Posts hold the three plates of a vial rack apart, four posts to each gap. The same post serves both gaps, one above the other.

- Plates are 2 mm thick with 4.5 mm holes. The clear gap between plates is 37 mm.
- Hole centres lie 5.5 mm from the plate's nearest edge. The nearest vial cap leaves 8.3 mm from the post's axis.
- Under the lowest plate is a leg, whose M4 stud stands 5 mm above that plate.
- On the top plate goes an M4 dome nut with 5.8 mm of thread.
- The loaded rack, about 2.5 kg, is lifted by its top plate.
- Solvent drips are likely.
- 1,600 a year.

Because the post must stack on itself and also fit the leg's stud, it has a thread of each kind: a tapped M4 hole below and an M4 stud on top. No loose studs or nuts are needed between the plates.

The stud is 7 mm long. Two millimetres pass through the plate and 5 mm go into the next post or the dome nut, which has room for 5.8. A relief 1.5 mm long at the stud's root lies within the plate's thickness, so the shoulder seats flat. The hole has 7 mm of full thread for the same 5 mm.

The body is 8 mm across: enough shoulder around a 4.5 mm hole, and still inside the plate's edge and clear of the caps. Lifting puts only about 6 N on each post. At 1,600 a year it is a plain bar-lathe part in 6061, turned to 37 mm between shoulders with 0.3 mm chamfers.

The part in CadQuery (millimetres):

```python
"""Middle rack post."""

import cadquery as cq

PITCH = 0.7  # metric coarse thread, M4
RACK_T = 2
RACK_H = 132
POST_D, POST_STUD = 8, (4, 7)  # diameter; thread and length
VIAL_FLOOR = 54  # 40 ml vials
TAP_DEPTH = 7

length = (RACK_H - VIAL_FLOOR) / 2 - RACK_T
r, stud, top = POST_D / 2, POST_STUD[0] / 2, length + POST_STUD[1]

# A post with a stud on top
pillar = (
    cq.Workplane("XZ")
    .polyline([
        (0, 0), (r - 0.3, 0), (r, 0.3), (r, length - 0.3), (r - 0.3, length),
        (stud - 0.5, length), (stud - 0.5, length + 1.5),
        (stud, length + 1.5), (stud, top - 0.5), (stud - 0.5, top), (0, top),
    ])
    .close()
    .revolve(360, (0, 0, 0), (0, 1, 0))
)

# Tapped hole below; a blind one is drilled two and a half pitches deeper
tapped = cq.Workplane("XY").circle(POST_STUD[0] / 2).extrude(TAP_DEPTH)
drilled = cq.Workplane("XY").circle((POST_STUD[0] - PITCH) / 2).extrude(TAP_DEPTH + 2.5 * PITCH)

result = pillar.cut(tapped).cut(drilled)
```
